- Draws a 20 mm guide rod against the tool plate of an air cylinder.
- Datum: floor of the plate's counterbore. The counterbore is 23 mm wide and 4.5 mm deep, with a 0.75 mm corner radius. Below the floor are 3.5 mm of plate and a 13 mm hole, countersunk at 60 degrees to 16 mm.
- The rod's M12 x 1.75 thread runs from 13.5 to 33.5 mm below the datum.
- A tool lies flat over the counterbore, so nothing may stand out of it.
- The side load on the tool bends the joint with up to 8 Nm; it must not open.
- Dry hall, 0 to 50 °C.
- Quantity: 6,000 a year.

Only 4.5 mm of depth is free, and a standard low M12 head is 7 mm high. So this is a special bolt with a head 4 mm high and 21 mm wide, just inside the counterbore's corner radius. At 6,000 a year it is cold headed from 23MnB4, thread rolled, hardened to class 8.8 and nickel plated.

The 8 mm hexagon socket is 4 mm deep, so its floor is level with the head's underside. A straight 12 mm shank would leave about 58 mm² round it, less than the thread's 84 mm². A cone widening to 15 mm raises that to about 121 mm², and it fits in the countersink without touching.

The shank is 30 mm long, which gives about 15 mm of engaged thread. At 35 Nm the bolt clamps with 35/(0.2 x 0.012) = 14.6 kN. The rod's end, chamfered to 19 mm and with two flats 17 mm apart, bears on the plate round the 13 mm hole. Taken as a ring 17 mm across outside and 13 mm inside, its edge starts to open when the moment exceeds the clamping force times (17² + 13²)/(8 x 17) = 3.37 mm. The 8 Nm therefore needs about 8/0.00337 = 2.4 kN, and the joint stays closed.

CAD program (OpenSCAD, mm):

```openscad
// Guide bolt.

$fn = 96;

LEAD_ANGLE = 30;
GUIDE_M = 12;
HEAD_D = 21;
HEAD_H = 4;
HEAD_CHAMFER = 1.2;
SOCKET_AF = 8;
SOCKET_MOUTH = 9.6;
// the cone round the socket's floor is stronger than the thread
SOCKET_DEPTH = 4;
BOLT_NECK_D = 15;
BOLT_NECK_R = 0.4;
BOLT_L = 30;
BOLT_TIP = 1.2;
LEAD = tan(LEAD_ANGLE);
BOLT_NECK_L = (BOLT_NECK_D - GUIDE_M) / 2 / LEAD;
eps = 0.01;

// Fillet between the neck's cone and the underside of the head.
neck_steps = 12;
neck_x = BOLT_NECK_D / 2 + BOLT_NECK_R * tan((90 - LEAD_ANGLE) / 2);
neck_arc = [for (i = [0 : neck_steps])
    let (a = 180 - LEAD_ANGLE - i * (90 - LEAD_ANGLE) / neck_steps)
    [neck_x + BOLT_NECK_R * cos(a), BOLT_NECK_R * (sin(a) - 1)]];

module body() {
    rotate_extrude()
        polygon(concat(
            [[0, -BOLT_L],
             [GUIDE_M / 2 - BOLT_TIP, -BOLT_L],
             [GUIDE_M / 2, -BOLT_L + BOLT_TIP],
             [GUIDE_M / 2, -BOLT_NECK_L]],
            neck_arc,
            [[HEAD_D / 2, 0],
             [HEAD_D / 2, HEAD_H - HEAD_CHAMFER],
             [HEAD_D / 2 - HEAD_CHAMFER, HEAD_H],
             [0, HEAD_H]]));
}

module socket() {
    translate([0, 0, HEAD_H - SOCKET_DEPTH])
        cylinder(r = SOCKET_AF / 2 / cos(30), h = SOCKET_DEPTH + eps, $fn = 6);
    // countersunk mouth
    translate([0, 0, HEAD_H - SOCKET_MOUTH / 2 * LEAD])
        cylinder(r1 = 0, r2 = SOCKET_MOUTH / 2 + eps / LEAD,
                 h = SOCKET_MOUTH / 2 * LEAD + eps);
}

difference() {
    body();
    socket();
}
```
